In a motor stator, each of 18 slots needs a lining that keeps a 300 V winding off the steel at a winding temperature of 132 °C. The core is 123 mm long; its slots lie between parallel-sided teeth 3.6 mm wide at 20 degree pitch, from 34.2 to 47.2 mm off the axis, with bottom corners of R2.5 and a 2.5 mm mouth. Each slot takes 68 mm² of enamelled wire, drawn in from the end together with a cap that closes the mouth inside the lining, and the coil runs straight for 2.8 mm beyond each end of the core. That makes 54,000 linings a year.

Folded paper would have to be creased to each slot. At 54,000 a year a profile die pays, and a stiff lining then only has to be cut to length. PPSU is good for 180 °C, well above the winding.

The section is a U that follows the slot with 0.05 mm of play and a wall of 0.5 mm. It runs down both flanks to the tooth tips and stays open at the mouth, so the wire can enter and the cap can lap inside. With the cap in, about 109 mm² is left for the 68 mm² of wire, a fill of 62 %.

The length is 128 mm. The 2.5 mm that stands out at each end keeps the wire away from the core's edge, and stops just short of where the coil starts to bend.

The model, in CadQuery:

```python
"""Slot liner. It lines the slot down to the tooth tips; centred on the stack."""

from math import cos, radians, tan
import cadquery as cq

LAMINATION_T = 0.5
LAMINATIONS = 246
STACK_L = LAMINATION_T * LAMINATIONS
SLOTS = 18
SLOT_ANGLE = 360 / SLOTS
TOOTH_W = 3.6
SLOT_FROM = 34.2
SLOT_TO = 47.2
SLOT_R = 2.5
LINER_T = 0.5
LINER_PLAY = 0.05
LINER_OVER = 2.5


def mirrored(points):
    """A closed outline from its half above the x axis."""
    return [*points, *[(x, -y) for x, y in reversed(points)]]


def flank(x, tooth, inset=0):
    """Half the width of a slot between parallel teeth, at x from the axis."""
    half = radians(SLOT_ANGLE / 2)
    return x * tan(half) - (tooth / 2 + inset) / cos(half)


LINER_FROM, LINER_INSET, LINER_L = SLOT_FROM + LINER_PLAY, LINER_PLAY + LINER_T, STACK_L + 2 * LINER_OVER


def slot_corner(x, inset):
    return (x, flank(x, TOOTH_W, inset))


def lined_slot(inset, mouth):
    return (
        cq.Workplane("XY")
        .polyline(mirrored([slot_corner(SLOT_TO - inset, inset), slot_corner(mouth, inset)]))
        .close()
        .extrude(LINER_L / 2, both=True)
        .edges("|Z and >X")
        .fillet(SLOT_R - inset)
    )


liner = lined_slot(LINER_PLAY, LINER_FROM).cut(lined_slot(LINER_INSET, SLOT_FROM))

result = liner
```
